Two posts hold the rear of a quadcopter's deck 29 mm above its bottom plate, and 6,000 are needed a year. M3 screws enter each post on its axis, reaching 5 mm in from below and 4 mm from above. Three fittings slide over it from the top, each with a 5.3 mm bore: a soft sleeve over the lowest 23 mm, a panel's eye from 23.4 to 26.4 mm, and a tray's ear over the last 2.4 mm. In a hard landing a post takes up to 33 N in compression.

The three bores of 5.3 mm leave room for a plain 5 mm post with 0.15 mm of play a side. Nothing may stick out, since every fitting has to pass down from the top, so the post is one diameter from end to end, with 0.2 mm chamfers to lead them on.

Load doesn't size it. At the threads the wall is 1 mm thick, and 33 N on 12.6 mm² is under 3 MPa. 6061-T6 is light and turns quickly from 5 mm bar; black anodising protects it outdoors.

A 2.5 mm hole runs right through, which is the tapping size for M3 and saves weight. Both ends are threaded 8 mm deep. That is more than the 5 and 4 mm the screws reach, so neither can bottom before it clamps, and the post fits either way up.

CAD program (build123d, mm):

```python
"""Tail standoff."""

from build123d import *

BOTTOM_Z = 5
PLATE_T = 3
ARM_T = 6
BAY_H = 20
ARM_Z = BOTTOM_Z + PLATE_T
MIDDLE_Z = ARM_Z + ARM_T
BAY_Z = MIDDLE_Z + PLATE_T
TOP_Z = BAY_Z + BAY_H
POST_D = 5
POST_TAP = 8
LOW = (Align.CENTER, Align.CENTER, Align.MIN)
length = TOP_Z - ARM_Z
diameter = POST_D
thread = 3
core = 2.5

with BuildPart() as post:
    Cylinder(diameter / 2, length, align=LOW)
    chamfer(post.edges().filter_by(GeomType.CIRCLE), 0.2)
    Cylinder(core / 2, length, align=LOW, mode=Mode.SUBTRACT)
    with Locations((0, 0, 0), (0, 0, length - POST_TAP)):
        Cylinder(thread / 2, POST_TAP, align=LOW, mode=Mode.SUBTRACT)

result = post.part
```
